A servo motor's encoder needs a closed rear cover that also lets its lead out at one side. Datum: the plane of the rim that it stands on.

- Rim: 60 mm square with hollow corners, spigot 53.8 x 3.5 mm with an O-ring of 1 mm cord.
- Encoder and cores need a room 21.7 mm deep and, except at the lead, 52 across.
- Four M3 x 35 screws pass through into threads that begin 3 mm below the datum, 26.5 from the axis on each side and 16.5 off the middle, clockwise as seen from the roof. Mirrored to them stand four screw heads, 5.6 across and 3.4 high.
- Lead: 6.5 mm thick, leaving square to one side at 13.3. A hexagon ferrule, 8 across flats, 8.4 over its rounded corners and 4 long, is crimped on it inside. The cover must take its pull and twist.
- Outside, a rubber bush 9.5 across and 2.5 deep seals the lead. A lead guide, 21 x 26.2 with a hollow 2.2 deep, presses the bush's flange, 13 across, onto the cover with two 2.2 mm tapping screws, 9.4 either side.
- IP54, warm. 30,000 a year, one side slide at most.

The cover has a round room, screw holes and a side outlet, which one mould makes in glass-filled nylon. The core forms all that opens to the rim, and the single slide forms the outlet's pad and holes.

It is 25 mm long with a 2.5 mm roof, which leaves 22.5 mm inside, 0.8 more than the encoder needs. A screw 35 mm long then enters its thread by 7. The bore is 54 mm with a lead-in; it has 0.2 mm of play on the spigot, and the O-ring centres it. Notches 5 mm deep clear the four screw heads.

At the outlet the wall is thickened inward to a flat, 26.2 mm from the axis. The ferrule bears on it round a hole of about 7 mm, and two ribs, about 8.3 mm apart there, catch its 8.4 mm corners if it turns, so narrowly that twist needs a test. Outside, the pad stands about 0.5 mm proud and carries two short bosses for the tapping screws.

The part in CadQuery (millimetres):

```python
"""Encoder cover."""

import math
import cadquery as cq

FRAME = 60
HALF = FRAME / 2
FLANGE_T = 10
HOUSING_L = 75.5
RIM_T = 3
COVER_L = 25
SHIELD_AT = FLANGE_T + HOUSING_L
COVER_AT = SHIELD_AT + RIM_T
FLAT_HALF = 20.6
HOLLOW_ROOT = 20
HOLLOW_R = 5.5
LOBE_R = 1.5
DRAFT = 1
FINE_DRAFT = 0.5
LEAD_IN = 0.5
QUARTERS = (0, 90, 180, 270)
SCREW_OUT = 26.5
SCREW_SIDE = 16.5
SCREW_HOLE_D = 3.4
COVER_BORE_D = 54
COVER_ROOF_T = 2.5
COVER_EDGE_R = 0.8
COVER_NOTCH_R = 3.3
COVER_NOTCH_DEPTH = 5
ENCODER_FERRULE = (8, 6)
FERRULE_L = 4
ANCHOR_RIB_T = 1.2
COVER_ANCHOR_AT = 26.2
OUTLET_AT = 101.8
OUTLET_L = 21
OUTLET_W = 26.2
OUTLET_PAD = 0.3
OUTLET_ROOM_H = 2.2
OUTLET_SCREW_Y = 9.4
OUTLET_BOSS_D = 4.4
OUTLET_PILOT_D = 1.7
OUTLET_PILOT_L = 5.8
ENCODER_BUSH_D = 9.5
ENCODER_BUSH_L = 2.5
ENCODER_LEAD_D = 6.5


def turned(point, angle):
    c, s = math.cos(math.radians(angle)), math.sin(math.radians(angle))
    return (point[0] * c - point[1] * s, point[0] * s + point[1] * c)


def lean(height, angle=DRAFT):
    return height * math.tan(math.radians(angle))


BODY_SCREWS = [turned((SCREW_OUT, SCREW_SIDE), a) for a in QUARTERS]
COVER_SCREWS = [turned((SCREW_OUT, -SCREW_SIDE), a) for a in QUARTERS]
OUTLET_SCREWS = [(0, side * OUTLET_SCREW_Y) for side in (1, -1)]


def body_outline():
    """The square with hollow corners that flange, housing, shield and cover share."""
    corner = [(HALF, FLAT_HALF), (HOLLOW_ROOT, HOLLOW_ROOT), (FLAT_HALF, HALF)]
    points = [turned(p, a) for a in QUARTERS for p in corner]
    inside = HOLLOW_ROOT + 0.1
    return (
        cq.Sketch()
        .polygon([*points, points[0]])
        .vertices(">X or <X or >Y or <Y")
        .fillet(LOBE_R)
        .reset()
        .vertices(cq.selectors.BoxSelector((-inside, -inside, -1), (inside, inside, 1)))
        .fillet(HOLLOW_R)
        .reset()
    )


PAD_PLANE = cq.Plane(origin=(HALF + OUTLET_PAD, 0, OUTLET_AT - COVER_AT), xDir=(0, 0, 1), normal=(1, 0, 0))


def cones(plane, points, bottom_r, top_r, height, start=0):
    """Equal cones standing on the points of a plane."""
    cone = cq.Solid.makeCone(bottom_r, top_r, height, cq.Vector(0, 0, start), cq.Vector(0, 0, 1))
    return cq.Workplane(plane).pushPoints(points).eachpoint(lambda loc: cone.moved(loc), True)


def cover_notch():
    """One of the notches that clear the heads of the body screws, widening towards the open end."""
    widening = lean(COVER_NOTCH_DEPTH)
    x = SCREW_OUT - COVER_NOTCH_R + 0.1 - widening
    y = SCREW_SIDE - COVER_NOTCH_R + 0.1 - widening
    outline = (
        cq.Sketch()
        .polygon([(x, y), (HALF + 2, y), (HALF + 2, FLAT_HALF + 2), (x, FLAT_HALF + 2), (x, y)])
        .vertices("<X and <Y")
        .fillet(COVER_NOTCH_R - 0.1 + widening)
        .reset()
    )
    return cq.Workplane("XY").placeSketch(outline).extrude(COVER_NOTCH_DEPTH, taper=DRAFT)


def cover_room():
    """The room under the cover, less the flat and the two ribs that anchor the lead's ferrule."""
    bore, depth, middle = COVER_BORE_D / 2, COVER_L - COVER_ROOF_T, OUTLET_AT - COVER_AT
    reach, gap = ENCODER_FERRULE[0] / 2 + 1, ENCODER_FERRULE[0] / 2 + 0.05
    room = (
        cq.Workplane("XZ")
        .polyline([(0, 0), (bore + 0.2, 0), (bore, LEAD_IN), (bore - lean(depth, 0.6), depth), (0, depth)])
        .close()
        .revolve(360, (0, 0), (0, 1))
        .faces(">Z")
        .edges()
        .fillet(1.5)
    )

    def anchor_outline(inset):
        flat = COVER_ANCHOR_AT - lean(depth - middle, FINE_DRAFT)
        front, back = flat + inset, flat + 2 - inset
        tip = COVER_ANCHOR_AT - 1 - FERRULE_L / 2 + inset
        inner, outer = gap + inset, gap + ANCHOR_RIB_T - inset
        return [
            (tip, -outer), (back, -outer), (back, outer), (tip, outer),
            (tip, inner), (front, inner), (front, -inner), (tip, -inner),
        ]

    anchor_h = depth - (middle - reach)
    anchor = (
        cq.Workplane("XY", origin=(0, 0, middle - reach))
        .polyline(anchor_outline(lean(anchor_h, FINE_DRAFT)))
        .close()
        .workplane(offset=anchor_h)
        .polyline(anchor_outline(0))
        .close()
        .loft(ruled=True)
    )
    return room.cut(anchor)


cover = (
    cq.Workplane("XY")
    .placeSketch(body_outline())
    .extrude(COVER_L, taper=DRAFT)
    .faces(">Z")
    .edges()
    .fillet(COVER_EDGE_R)
)

# pad and screw bosses for the outlet
pad = (
    cq.Workplane(PAD_PLANE)
    .workplane(offset=-2)
    .rect(OUTLET_L, OUTLET_W)
    .extrude(2)
    .edges("|X")
    .fillet(1.5)
)
cover = cover.union(pad)
cover = cover.union(cones(PAD_PLANE, OUTLET_SCREWS, OUTLET_BOSS_D / 2, OUTLET_BOSS_D / 2 - 0.1, OUTLET_ROOM_H))

cover = cover.cut(cover_room())
notch = cover_notch()
for angle in QUARTERS:
    cover = cover.cut(notch.rotate((0, 0, 0), (0, 0, 1), angle))
cover = cover.cut(cones("XY", COVER_SCREWS, SCREW_HOLE_D / 2 + 0.15, SCREW_HOLE_D / 2 - 0.1, COVER_L))
# the lobes behind the notches are cored out
cover = cover.cut(cones("XY", BODY_SCREWS, SCREW_HOLE_D / 2 + 0.15, SCREW_HOLE_D / 2 - 0.1, COVER_L - COVER_ROOF_T))

bush_l = ENCODER_BUSH_L + 0.1
cover = cover.cut(cones(PAD_PLANE, [(0, 0)], ENCODER_BUSH_D / 2 - 0.1, ENCODER_BUSH_D / 2, bush_l, -bush_l))
cover = cover.cut(cones(PAD_PLANE, [(0, 0)], ENCODER_LEAD_D / 2 + 0.15, ENCODER_LEAD_D / 2 + 0.25, 6, -6))
pilots = (
    cq.Workplane(PAD_PLANE)
    .workplane(offset=OUTLET_ROOM_H)
    .pushPoints(OUTLET_SCREWS)
    .circle(OUTLET_PILOT_D / 2)
    .extrude(-OUTLET_PILOT_L)
)
cover = cover.cut(pilots)

result = cover
```
